We need the lower bearing support for the motor that turns a small robot arm about the vertical. Take the motor housing's lower face as z 0. The housing is aluminium, Ø90 outside, with a Ø76 H6 bore and four M3 threads on an 83 mm circle, the first at 45°.

The bearing is 30 × 42 × 7 mm and sits from z −3.5 to 3.5. Another bearing locates the shaft endwise, so this one needs 0.5 mm of room below it. The shaft drives a reducer's cam that may run 0.02 mm off centre at most, all plays included.

A Ø70 ring brake hangs below, its face at z −5, on three M3 screws on a 63 mm circle, the first at 30°. It holds 1.3 N m. The motor's windings begin at z 5. The space is closed and warm. Yearly need: 150.

Centring matters most here, so the bearing seat and the spigot are turned true to each other. I use 6061-T6, which grows with the aluminium housing as the motor warms.

The spigot is Ø76.01, held to js7, and 3.5 mm long. In the H6 bore that gives anything from a light press to 0.024 mm of play, so play puts the bearing 0.012 mm off centre at most. The spigot only centres. Four screws through the 5 mm flange do the holding. The spigot ends level with the bearing, 1.5 mm short of the windings.

The bearing seat is Ø41.99, 0.01 mm tight. It runs 0.5 mm deeper than the bearing, down to a lip with a Ø39 bore, which could touch only the outer ring. Aluminium outgrows the bearing's steel, and 0.01 / (42 × 0.0000116) = 20.5 K of warming uses up the 0.01 mm. So the outer ring goes in with retaining compound, which holds it when the motor is warm.

The brake's three M3 threads go right through flange and spigot, 8.5 mm in all. Its torque puts only 1.3 / 0.0315 / 3 = 14 N on each screw. All holes are drilled on the machining centre after turning.

The model, in CadQuery:

```python
"""J1 end shield, the motor's lower bearing support.

z is the height above the robot's bench: the housing's lower face, the brief's z 0, is at z 58 here.
"""

import cadquery as cq

LEAD_IN = 0.4
TIGHT = 0.01
FLOAT = 0.5  # end play of a shaft's second bearing
CLEAR = {2.5: 2.9, 3: 3.4, 4: 4.5, 5: 5.5, 8: 9}
B6806 = (30, 42, 7)
J1_CUP_D, J1_CUP_END, J1_SHIELD_END, J1_SHIELD_PCD = 90, 58, 53, 83
STATOR_D = 76
J1_LOWER_BEARING = 54.5
J1_BRAKE_PCD = 63


def abutment(size):
    """The bore of a shoulder that touches only the outer ring."""
    return round(size[1] - 0.28 * (size[1] - size[0]))


J1_SHIELD_TOP = J1_LOWER_BEARING + B6806[2]

# The (r, z) corners, up the outside and down the inside
J1_SHIELD = [
    (J1_CUP_D / 2, J1_SHIELD_END),
    (J1_CUP_D / 2, J1_CUP_END),
    ((STATOR_D + TIGHT) / 2, J1_CUP_END),
    ((STATOR_D + TIGHT) / 2, J1_SHIELD_TOP),
    ((B6806[1] - TIGHT) / 2, J1_SHIELD_TOP),
    ((B6806[1] - TIGHT) / 2, J1_LOWER_BEARING - FLOAT),
    (abutment(B6806) / 2, J1_LOWER_BEARING - FLOAT),
    (abutment(B6806) / 2, J1_SHIELD_END),
]

shield = cq.Workplane("XZ").polyline(J1_SHIELD).close().revolve(360, (0, 0, 0), (0, 1, 0))

# Lead-ins: the top rims, the flange's rims, and smaller ones on the thin bearing shoulder
shield = shield.faces(">Z").edges().chamfer(LEAD_IN)
shield = shield.edges("%CIRCLE").edges(cq.selectors.RadiusNthSelector(-1)).chamfer(LEAD_IN)
shield = shield.edges("%CIRCLE").edges(cq.selectors.RadiusNthSelector(0)).chamfer(0.3)

# Clearance holes for the shield's screws, and plain M3 threads for the brake's
result = (
    shield.copyWorkplane(cq.Workplane("XY", origin=(0, 0, J1_SHIELD_TOP)))
    .polarArray(J1_SHIELD_PCD / 2, 45, 360, 4)
    .hole(CLEAR[3])
    .polarArray(J1_BRAKE_PCD / 2, 30, 360, 3)
    .hole(3)
)
```
